Beside the fan of a narrow power supply there is a gap through which air would flow back past it. Two of these close the gap, one behind the other.
- Gap: 7.95 mm between the fan's flat side and a steel wall, 38.9 mm high between floor and roof, whose corners are rounded.
- On the wall's lower part, up to 17.2 mm above the floor, lies a spring leaf 1 mm thick with a rivet head 1 mm high. Only one of the two places has it.
- Through the gap, along the fan, run two 2.2 mm mains leads side by side, centred 23.2 mm above the floor, and one or two bundles 2 mm thick, centred 34.2 mm above it. Mains and low-voltage leads must stay apart.
- The fan must be held against the opposite wall without rattling.
- Flame-retardant, air to 60 °C; 80,000 a year.

One soft part can seal, press on the fan and sort the leads. I cut it from 8 mm closed-cell foam with a water jet. A steel-rule die would suit the flat outline, but not its notches: they are only about 2 mm wide in foam four times as thick, and the die would press them out of shape.

It is cut 10.65 wide for a gap of 7.95, so fan and wall squeeze it by a quarter. That pressure holds the fan against the far wall. The height is the full 38.9, with the corners rounded by 1.6 for the case's bends.

Two notches open toward the fan: one 2.2 high for the mains leads, one 2 high for the thin bundles. About 9 mm of foam stays between them. Each reaches 4.4 past the fan's side, room for two leads abreast, and the fan closes its mouth.

The lower part of the wall side is set back by 1.65 for the leaf and rivet. Where there is no leaf, that part is still 9 wide and remains squeezed, so one shape serves both places.

The model, in CadQuery:

```python
"""Baffle. Foam that shuts the way beside the fan, holds the fan against the left wall and the leads against the fan; drawn as cut, which fan and wall squeeze by a quarter.
x runs from the outside of the case's left wall, z from the case's underside, 0.8 below the top of its floor."""

import cadquery as cq

WIDTH = 50.5
HEIGHT = 40.5
T, R = 0.8, 0.8  # sheet and inside bend radius
BEND = T + R
INSET = T + 0.1  # the case's inner walls sit inside its cover with play
INSIDE = INSET + T  # inner face of those walls
FAN = 40
FAN_X = 20.85
FAN_SIDE = FAN_X + FAN / 2
BAFFLE_T = 8
BAFFLE_SQUEEZE = (1.4, 1.3)
LEAD, CORE, MAINS_Z, LAMP_WIRES_Z = 2.2, 1, 24, 35  # mains leads and thin wires pass the baffles apart
LEAF_T = 1
LEAF_X = WIDTH - INSIDE
LEAF_Z = 18


def patch(xs, zs):
    """A block of the baffle's thickness between two values on x and z."""
    return cq.Workplane(origin=(xs[0], 0, zs[0])).box(
        xs[1] - xs[0], BAFFLE_T, zs[1] - zs[0], centered=False
    )


left, right = BAFFLE_SQUEEZE
baffle = patch((FAN_SIDE - left, LEAF_X + right), (T, HEIGHT - T))
baffle = baffle.cut(patch((LEAF_X - LEAF_T + right / 2, WIDTH), (0, LEAF_Z)))  # room for the leaf and its rivet
for z, high in (MAINS_Z, LEAD), (LAMP_WIRES_Z, 2 * CORE):
    baffle = baffle.cut(patch((0, FAN_SIDE + 2 * LEAD), (z - high / 2, z + high / 2)))
baffle = baffle.edges("|Y and (<Z or >Z)").fillet(BEND)

result = baffle
```
